Forty times a year we need a short strut to help tie two arms of a simulator's cockpit frame together. At each end it takes an M8 swing bolt to DIN 444, which measures 50 mm from the eye's centre to its tip and is threaded over the last 36 mm. The two eye centres are 239 mm apart, give or take a few millimetres from folding and bolting the frame, and the fitter has to be able to make up that difference. Allow 2.2 kN in push or pull, the whole sideways force of the moving cockpit.

The strut is a 25 mm round bar of 6061-T6, faced to 171 mm, drilled and tapped M8 at both ends, and powder coated red. Stress doesn't set the diameter: 2.2 kN on 491 mm² is only 4.5 MPa. It leaves 8.5 mm of metal round each thread.

The length comes from the eyes. With their centres 239 mm apart, each stands 34 mm out of the bar, so 16 mm of its thread is inside, two diameters, which suits a steel bolt in aluminium.

The threads are 20.5 mm deep, so each eye can go in another 4 mm or come out a little. Half a turn changes the length by 0.6 mm and brings the eye back into line with its bolt.

Each eye carries an M8 nut, 6.8 mm high, tightened against the end of the bar once the length is set; 20 mm of thread stands outside, so there is room for it. Without the nuts nothing would lock the eyes. Both threads are right-handed, so as the cockpit shakes, the bar could turn and creep 4.5 mm on to one eye, which would leave the other only 11.5 mm of thread, and the play in both threads would knock at each change from push to pull. At 10 N m a nut presses on the bar with about 6 kN, so 2.2 kN doesn't part them.

With both eyes on their bolts, the fitter tightens the two nuts together, a spanner on each. Their torques cancel in the bar, so it needs no flats. The end faces are masked along with the threads, because a nut would settle into the powder coat and work loose.

CAD program (CadQuery, mm):

```python
"""Front brace."""

import cadquery as cq

PITCH = {3: 0.5, 4: 0.7, 5: 0.8, 6: 1, 8: 1.25, 10: 1.5, 12: 1.75}
BRACE_D, EYE_THREAD = 25, 18
EYE_SHANK = 8

long = 171
depth = EYE_THREAD + 2 * PITCH[EYE_SHANK]
core = round(EYE_SHANK - PITCH[EYE_SHANK] + 0.01, 1)

brace = cq.Workplane("XY").circle(BRACE_D / 2).extrude(long)
for end in ("<Z", ">Z"):  # an M8 nut locks each eye against the bar's end, which stays bare
    brace = (
        brace.faces(end)
        .workplane(origin=(0, 0, 0))
        .cboreHole(core, EYE_SHANK, depth, depth + 2.5 * PITCH[EYE_SHANK])
    )

result = brace
```
